- Body of a flameproof box round the motor and worm gear of a robot's shoulder. It must hold 1.03 MPa inside.
- Datum: the joint's axis. x runs along the box, y across.
- Gear case: x from -52 to 44, y from -23 to 58.5 mm, 60 mm high. Behind x = -36 it begins only at y = -5, which leaves room for the leads to the terminal box. The motor, 60 mm square, continues to x = -184.
- A flange is welded on each end: 19 mm thick, 86 mm square opening, closed by a flat cover.
- A bush of 23.6 mm leaves through one wall along the joint's axis. A 70 mm pad is welded round it.
- A terminal box of 114 × 82 mm is welded on the wall at the -y side, centred on x = -20. Two 7 mm leads enter it at x = -44, 10 mm from the wall's middle line, away from the pad. Its terminal strip has an M4 screw at x = -20, 9.5 mm toward the pad.
- Ten a year.

Standard square tube of 101.6 × 7.94 mm has 85.7 mm inside, and the gear case needs 81.5. So the body is a sawn length of 6061-T6, drilled in two walls and bevelled inside at its front end, and no long edge has to be welded.

The tube's middle lies 19 mm to the side of the joint's axis. That leaves 0.9 mm on one side of the gear case and 3.4 on the other.

It runs from x = -174 to 40, 214 mm in all. The rear flange adds 19 mm, so the motor's end stands 9 mm clear of the cover.

The front flange cannot be welded all round from outside: it stands 3 mm from the terminal box and 5 mm from the pad, and no torch reaches into those slots. So the tube's front end has a 4 mm bevel inside. The pad is welded on first, then the terminal box, both with beads under 3 mm wide toward that end, and the flange after them from inside, through its opening. At the bevel the gear case spans only y = 12 to 45, so it clears the bead.

The pad reaches 35 mm from the joint's axis, but the tube's -y side lies only 50.8 - 19 = 31.8 mm from it. So the pad overhangs by 3 mm, and there its weld must fill the groove between the pad and the tube's rounded corner. The terminal box would leave a slot of only 10 mm to that groove, so the pad has to come before it.

At 1.03 MPa a flat wall sees 1.03 × 85.7² / (2 × 7.94²) = 60 MPa in bending, and the pull of the walls beside it adds 1.03 × 85.7 / (2 × 7.94) = 6 MPa: 66 in all. Beside the welds the alloy yields at about 110 MPa. The front flange's weld is only 4 mm deep. The wall's bending pulls on it, and presses the outer edge of the tube's end against the flange about 5 mm away: 1.03 × 85.7² / (12 × 5 × 4) = 31.5 MPa. The pressure on the cover adds 1.03 × 85.7 / (4 × 4) = 5.5 MPa: 37 in all.

A 24.5 mm hole clears the bush, an 18 mm hole takes both leads, and an M4 thread, drawn as a plain 4 mm hole, holds the terminal strip's screw.

The part in build123d (millimetres):

```python
"""Shoulder box tube."""

import math
from build123d import *

X, Y, Z = Vector(1, 0, 0), Vector(0, 1, 0), Vector(0, 0, 1)


def both(half, middle=0):
    return middle - half, middle + half


box_side = 101.6
box_wall = 7.94
box_head = 40
shoulder_box_tail = -174
pad_high = 26
box_offset = 19
box_z = -pad_high - box_side / 2
terminal_x = -20
terminal_hole = (24, -10)
terminal_strip = 9.5
weld_bevel = 4  # inside the front end, whose flange is welded from inside


def drilled(points, way):
    """Places on a face that looks along way."""
    return Locations(*(Plane(tuple(p), z_dir=way) for p in points))


def holes(points, way, d, depth):
    with drilled(points, way):
        Cylinder(d / 2, depth, align=(Align.CENTER, Align.CENTER, Align.MAX), mode=Mode.SUBTRACT)


def outline(corners):
    """A face through corners (u, v) or (u, v, radius)."""
    face = Face(Wire.make_polygon([p[:2] for p in corners]))
    for u, v, radius in (p for p in corners if len(p) > 2):
        face = face.fillet_2d(radius, [min(face.vertices(), key=lambda w: math.dist((w.X, w.Y), (u, v)))])
    return face if face.normal_at().Z > 0 else -face


def oblong(us, vs, radius=0):
    return outline([(u, v, radius) if radius else (u, v) for u, v in ((us[0], vs[0]), (us[1], vs[0]), (us[1], vs[1]), (us[0], vs[1]))])


def tube_section(width, height, wall, radius=None):
    radius = radius or wall + 2
    return Face(oblong(both(width / 2), both(height / 2), radius).outer_wire(), [oblong(both(width / 2 - wall), both(height / 2 - wall), radius - wall).outer_wire()])


hand = -1
tail = shoulder_box_tail

y = -hand * box_offset
with BuildPart() as tube:
    extrude(Plane((tail, y, box_z), x_dir=Y, z_dir=X) * tube_section(box_side, box_side, box_wall), box_head - tail)
    chamfer(tube.faces().sort_by(Axis.X)[-1].inner_wires()[0].edges(), weld_bevel)
    holes([(0, 0, -pad_high)], Z, 24.5, box_wall)
    holes([(terminal_x + hand * terminal_hole[0], y - box_side / 2, box_z + terminal_hole[1])], -Y, 18, box_wall)
    holes([(terminal_x, y - box_side / 2, box_z + terminal_strip)], -Y, 4, box_wall)

result = tube.part
```
